Please design the plunger for the 1 mL channel of a pipetting pump. It moves air, not liquid, in a bare aluminium bore of 6.02 mm, which is 57.5 mm deep and open at the bottom with a 1 mm lead-in.

The plunger stands on a yoke, whose top face is the datum. With the yoke down, the bore's mouth lies 58.5 mm above this face; the yoke then rises by 52 mm. The seal must already be inside the bore at the bottom of the stroke, and the plunger mustn't touch the bore's end at the top. A 3.4 mm hole in the yoke, on the bore's axis within 0.1 mm, gives access from below.

Metal must not rub on metal, as a scored bore leaks. Drive force is 200 N at most. We make 100 pumps a year.

Length is settled by both ends of the stroke. At 63 mm the plunger stands 4.5 mm inside the bore when down, and stops 1 mm short of its end when up.

An O-ring of 1.5 mm cord near the top does the sealing. Its groove runs from 59.5 to 61.5 mm, just past the lead-in, with a 1.5 mm land above. The groove's floor is 3.5 mm across, which squeezes the ring by about a sixth.

The body is 5.7 mm, 0.16 mm clear of the bore all round, so only rubber touches. An M3 thread in the foot takes a screw through the yoke. The 3.4 mm hole lets the plunger shift by 0.2 mm, so the ring centres it before the screw is tightened.

303 stainless is turned, grooved and tapped, then ground. At eleven diameters long a turned bar bends away from the tool, and grinding makes the clearance even. Pushed with 200 N, the thinnest section, the groove's 3.5 mm floor, sees at most 200 / 9.6 = 21 MPa, about a tenth of the steel's yield strength.

The part in FreeCAD (millimetres):

```python
"""Small piston."""

import FreeCAD as App
import Part
from FreeCAD import Vector

Z = Vector(0, 0, 1)

JACK_THREAD = 2.84
PITCH = {2.5: 0.45, JACK_THREAD: 0.635, 3: 0.5, 4: 0.7, 5: 0.8, 6: 1, 8: 1.25, 16: 1}  # pitch by thread diameter: ISO metric, but for 2.84, which is 4-40 UNC and not used here
GLAND = 1.25
GROOVE = 2
PISTON_BORES = (6, 11)
PISTON_L = 63
PISTON_LAND, PISTON_THREAD, PISTON_PLAY = 1.5, 7, 0.15  # only its O-ring touches the bore, and centres it while its screw is tightened


def thread(point, way, d, depth):
    """A blind tapped hole; its core is drilled two pitches further."""
    hole = Part.makeCylinder(d / 2, depth, point, way)
    core = Part.makeCylinder(round(d - PITCH[d], 1) / 2, depth + 2 * PITCH[d], point, way)
    return hole.fuse(core)


def ring_groove(d, z):
    """For an O-ring that seals in a bore of diameter d."""
    low = Vector(0, 0, z - GROOVE / 2)
    return Part.makeCylinder(d, GROOVE, low).cut(Part.makeCylinder(d / 2 - GLAND, GROOVE, low))


PISTON_RING_Z = PISTON_L - PISTON_LAND - GROOVE / 2


def piston_body(d):
    r = d / 2 - PISTON_PLAY
    body = Part.makeCylinder(r, PISTON_L - 0.4)
    tip = Part.makeCone(r, r - 0.4, 0.4, Vector(0, 0, PISTON_L - 0.4))
    return body.fuse(tip).removeSplitter()


d = PISTON_BORES[0]

p = piston_body(d)
p = p.cut(ring_groove(d, PISTON_RING_Z))
p = p.cut(thread(Vector(0, 0, 0), Z, 3, PISTON_THREAD))

result = p.removeSplitter()
Part.show(result)
```
